A lid closes the tail of a small quadcopter, over a satellite receiver that is fitted during assembly. Owners open it by thumb, without tools.

Datum: x aft from midway between the front and rear motors, z up from the ground, y from the middle plane.

- The housing's edge runs in side view through (75.6, 32.2), (75.8, 28), (78.6, 24.5), (88.7, 24) and (91, 20), then level aft. The lid continues its surfaces: roof at z = 32.2, sides at z = 24.5 28.2 apart at the front and 27.6 at the rear, leaning in 1.5°, rear end at x = 93.5.
- Ahead of the lid the housing's roof is 1.3 thick.
- The housing's inner side walls are 25.4 apart at z = 23.
- The housing's floor under the lid is at z = 17.
- Two ledges at y = ±8.4 offer undersides that slope from (91.7, 18.9) to (92.4, 18.05).
- The receiver, 12 × 14 × 5 mm, is taped beneath and needs radio sight of the sky.
- It must stay shut in a 20 g knock.
- 6,000 a year.

Nylon lets the satellite signal through and bends without cracking, so the lid and its latch can be one PA6 moulding with no screws.

Two toes, 1.4 mm wide at their feet, hook under the rear ledges first. Then the front is pressed down until a barb clicks under the housing's roof, where it overlaps by about 0.6 mm. Four ribs reach down inside the side walls with 0.1 mm of play and hold the lid sideways.

The barb sits on an upright leaf about 7 mm wide and 1.25 mm thick at its root. The thumb tab is 12.9 mm above that root and moves 1 mm. Root strain is then 1.5 × 1.25 × 1 / 12.9² = 1.1%, which nylon stands repeatedly. Standing the leaf upright gives it this length within a short roof. A pocket behind the tab makes room for the fingertip.

The two slits beside the leaf widen toward the front, because a slide of the mould leaves that way. Walls are 1.1 to 1.5 mm.

The model, in FreeCAD:

```python
"""Tail cover."""

import math
import FreeCAD as App
import Part
from FreeCAD import Vector

TOP = 30
PLATE_T = 2.5
UNDER = TOP - PLATE_T
DRAFT, WALL = 1.5, 1.3
SHUT_OFF = 3  # degrees that a window's edge leans where its mould shuts steel on steel
RIM_Z = 6
TAIL_WEB_X = 84.2
SIDE_Y, BODY_Y = 14.8, 25
CRADLE_TOP = 14
TAIL_X, TAIL_END, TAIL_TOP, TAIL_FLOOR, SEAM_X = 69, 93.8, 32.2, 17, 75.5
TAIL_SEAM = [(SEAM_X, 36), (SEAM_X + 0.3, 28), (78.6, 24.5), (88.7, 24), (91, 20), (98, 20)]
TAIL_BEVEL_Y, TAIL_HEEL = 12.7, (93.6, 20)
LATCH_X = 75.85
LATCH_T = 1.35
LATCH_Y = 3.5
LATCH_SLIT = 1.4
LATCH_ROOT = 19.3
LATCH_BARB = 0.8
TOE_Y, TOE_W, TOE_FACE = 8.4, 1.6, [(91.7, 18.9), (92.4, 18.05)]  # the cover's toes lie under two dovetail ledges

XY = App.Placement()
XZ = App.Placement(Vector(0, 0, 0), App.Rotation(Vector(1, 0, 0), 90))  # normal -y
YZ = App.Placement(Vector(0, 0, 0), App.Rotation(Vector(1, 1, 1), 120))  # normal +x


def whole(half):
    """A starboard half and its mirror image as one outline."""
    return [*half, *[(x, -y, *r) for x, y, *r in half[::-1]]]


def oblong(x0, x1, y0, y1, r=0):
    return [(x0, y0, r), (x1, y0, r), (x1, y1, r), (x0, y1, r)]


def outline(corners, inset=0):
    """The closed line through corners (u, v, radius), moved inward by inset."""
    at = [Vector(c[0], c[1], 0) for c in corners]
    hand = math.copysign(1, sum(a.cross(b).z for a, b in zip(at, at[1:] + at[:1])))
    runs = []
    for k, corner in enumerate(corners):
        come, go = (at[k] - at[k - 1]).normalize(), (at[(k + 1) % len(at)] - at[k]).normalize()
        turn = math.atan2(come.cross(go).z, come.dot(go))
        left = Vector(0, 0, 1).cross(come + go).normalize()
        tip = at[k] + left * (hand * inset / math.cos(turn / 2))
        if len(corner) > 2 and corner[2]:
            r = max(corner[2] - inset * hand * math.copysign(1, turn), 0.2)
            leg = r * math.tan(abs(turn) / 2)
            runs.append((tip - come * leg, tip + left * math.copysign(r / math.cos(turn / 2) - r, turn), tip + go * leg))
        else:
            runs.append((tip,))
    edges = []
    for run, after in zip(runs, runs[1:] + runs[:1]):
        if len(run) == 3:
            edges.append(Part.Arc(*run).toShape())
        edges.append(Part.LineSegment(run[-1], after[0]).toShape())
    return Part.Wire(edges)


def prism(corners, start, end, draft=DRAFT, inset=0, on=XY):
    """The outline at height start on a plane, drawn to height end and narrowing by the draft."""
    base = outline(corners, inset).translated(Vector(0, 0, start))
    if not draft:
        solid = Part.Face(base).extrude(Vector(0, 0, end - start))
    else:
        lean = abs(end - start) * math.tan(math.radians(draft))
        tip = outline(corners, inset + lean).translated(Vector(0, 0, end))
        solid = Part.makeLoft([base, tip], True, True)
    return solid.transformed(on.toMatrix())


def sideways(corners, start, end, draft=DRAFT, inset=0):
    """A side outline (x, z) drawn toward port, from start to end off the middle plane."""
    return prism(corners, start, end, draft, inset, XZ)


def port(solid):
    return Part.Compound([solid]).mirror(Vector(0, 0, 0), Vector(0, 1, 0))


def pair(*solids):
    return [*solids, *map(port, solids)]


BODY = [(-88, SIDE_Y), (-26, SIDE_Y, 12), (-9, BODY_Y, 4), (9, BODY_Y, 4), (25, SIDE_Y, 12), (TAIL_X, SIDE_Y), (TAIL_END + 0.4, SIDE_Y - 0.5)]
TAIL_SIDE = [(TAIL_X - 0.1, UNDER), (TAIL_X + 0.1, TAIL_TOP, 0.6), (SEAM_X + 1, TAIL_TOP, 20), (91.6, 30.2, 3), (TAIL_END - 0.1, 19), (TAIL_END, 16.4), (88.4, 14.2), (TAIL_WEB_X + 0.2, RIM_Z)]


def tail_bevels(inset=0):
    """What the bevel round the tail's side edges takes away."""
    side = [(60, 0), (60, TAIL_TOP), *TAIL_SIDE[2:6], (TAIL_END, 0)]
    slab = sideways(oblong(TAIL_X - 0.5, 100, 10, 40), TAIL_BEVEL_Y - inset - 0.4, SIDE_Y + 0.1 - inset, 0)
    return pair(slab.cut(sideways(side, TAIL_BEVEL_Y - inset - 0.5, SIDE_Y + 0.2 - inset, 45, 0.7 * inset - 0.5)))


def body_skin():
    """The whole housing's outer shape as one solid; the lid is cut from its tail."""
    side = [(-90, RIM_Z), (-90, CRADLE_TOP), (-28.6, CRADLE_TOP, 2), (-18.6, UNDER), *TAIL_SIDE]
    body = prism(whole(BODY), RIM_Z, TAIL_TOP + 1)
    body = body.common(sideways(side, -30, 30, 0))
    return body.cut(tail_bevels())


def above_seam(gap=0.0):
    """All that lies on the cover's side of the tail's seam."""
    return sideways([*TAIL_SEAM, (98, 36)], -20, 20, 0, gap)


FINGER_POCKET = oblong(79.8, 96, -6.4, 6.4, 1)
FINGER_Z = 28.4
THUMB_X, THUMB_Z, BARB_Z = 79.2, (31.7, 32.7), TAIL_TOP - WALL - 0.05


def cover_room():
    roof = [(SEAM_X - 1, 10), (SEAM_X - 1, TAIL_TOP - 1.2), (SEAM_X + 1, TAIL_TOP - 1.2), (90.4, 29.2, 1.8), (TAIL_END - 1.2, 19), (TAIL_END - 1.2, 10)]
    across = [(-13, 10), (13, 10), (12.7, 28.2), (11.8, 31.4), (-11.8, 31.4), (-12.7, 28.2)]
    room = sideways(roof, -15, 15, 0)
    room = room.common(prism(across, 70, 100, 0, on=YZ))
    room = room.cut(tail_bevels(0.9))
    return room.cut(prism(FINGER_POCKET, FINGER_Z - 1.2, 35, -5, -1.1))


def latch_slits():
    """They free the leaf, and widen toward the front, where the mould's slide leaves."""
    return pair(prism(oblong(LATCH_Y + 0.1, LATCH_Y + LATCH_SLIT - 0.1, LATCH_ROOT + 0.1, 35), FINGER_POCKET[0][0], SEAM_X - 5, -SHUT_OFF, on=YZ))


def latch():
    """A leaf that stands in a stirrup under the roof."""
    low, top = THUMB_Z
    back, foot, side = LATCH_X + LATCH_T, LATCH_ROOT - 1.8, LATCH_Y + LATCH_SLIT + 1.2
    leaf = [(LATCH_X + 0.1, LATCH_ROOT), (back, LATCH_ROOT), (back + 0.1, low), (THUMB_X - 0.85, low), (THUMB_X - 0.8, FINGER_Z + 0.5), (THUMB_X, FINGER_Z + 0.5), (THUMB_X, top), (LATCH_X, top),
            (LATCH_X, BARB_Z), (LATCH_X - LATCH_BARB, BARB_Z), (LATCH_X - LATCH_BARB, BARB_Z - 0.3), (LATCH_X, BARB_Z - 1.7)]
    spring = sideways([(LATCH_X + 0.1, foot), (back, foot), (back, LATCH_ROOT + 0.5), (back + 1.1, TAIL_TOP - 1), (LATCH_X, TAIL_TOP - 1), (LATCH_X + 0.1, LATCH_ROOT + 0.5)], -side, side, 0)
    spring = spring.common(prism(oblong(70, 90, -side, side), TAIL_TOP, foot, 0.5))
    spring = spring.cut(prism(oblong(70, 90, -LATCH_Y - 0.5, LATCH_Y + 0.5), LATCH_ROOT, 35, 0))
    spring = spring.fuse(sideways(leaf, -LATCH_Y - 0.5, LATCH_Y + 0.5, 0))
    spring = spring.fuse([sideways([(x - 0.3, top - 0.1), (x + 0.3, top - 0.1), (x + 0.15, top + 0.35), (x - 0.15, top + 0.35)], -LATCH_Y - 0.5, LATCH_Y + 0.5, 0) for x in [LATCH_X + 0.35 + 0.88 * k for k in range(4)]])
    return spring.removeSplitter()


def toe():
    """A rib down the rear wall whose foot hooks under a ledge."""
    (front, top), (rear, low) = TOE_FACE
    heel = TAIL_HEEL[1] + 0.05
    side = [(90.2, 29.4), (90.5, TAIL_FLOOR + 0.3), (front, TAIL_FLOOR + 0.3), (rear - 0.1, low - 0.3), (rear - 0.1, low + 0.05), (front - 0.1, top + 0.05), (front - 0.1, heel), (rear + 0.3, heel), (90.9, 29.4)]
    return sideways(side, -20, 0, 0).common(prism(oblong(80, 100, TOE_Y - TOE_W / 2, TOE_Y + TOE_W / 2), TAIL_TOP, TAIL_FLOOR, 0.5))


def cover_guides():
    """Ribs that reach down inside the housing's walls and hold the cover sideways."""
    rib = [(11.2, 22.2), (12.1, 22.2), (12.6, 23), (12.62, 24.6), (13.2, 24.6), (13.2, 29), (11.8, 30.8), (11.1, 30.8)]
    return pair(*[prism(rib, x, x + 1, 0, on=YZ) for x in (79.4, 85.4)])


def make_tail_cover():
    cover = body_skin().common(above_seam(0.05))
    cover = cover.cut(cover_room())
    cover = cover.cut(prism(FINGER_POCKET, FINGER_Z, 35, -5))
    cover = cover.cut(prism(FINGER_POCKET, TAIL_TOP - 0.8, TAIL_TOP + 0.5, -45).rotated(Vector(SEAM_X + 1, 0, TAIL_TOP), Vector(0, 1, 0), 7.5))  # breaks the pocket's rim
    cover = cover.cut(prism(oblong(SEAM_X - 2, FINGER_POCKET[0][0] + 0.5, -LATCH_Y - 0.5, LATCH_Y + 0.5), FINGER_Z, 35, 0))
    cover = cover.cut(prism(oblong(SEAM_X - 2, FINGER_POCKET[0][0], -LATCH_Y - 0.5, LATCH_Y + 0.5), LATCH_ROOT, 35, 0))
    cover = cover.fuse([latch(), *pair(toe()), *cover_guides()]).removeSplitter()
    return cover.cut(latch_slits()).removeSplitter()


result = make_tail_cover()
Part.show(result)
```
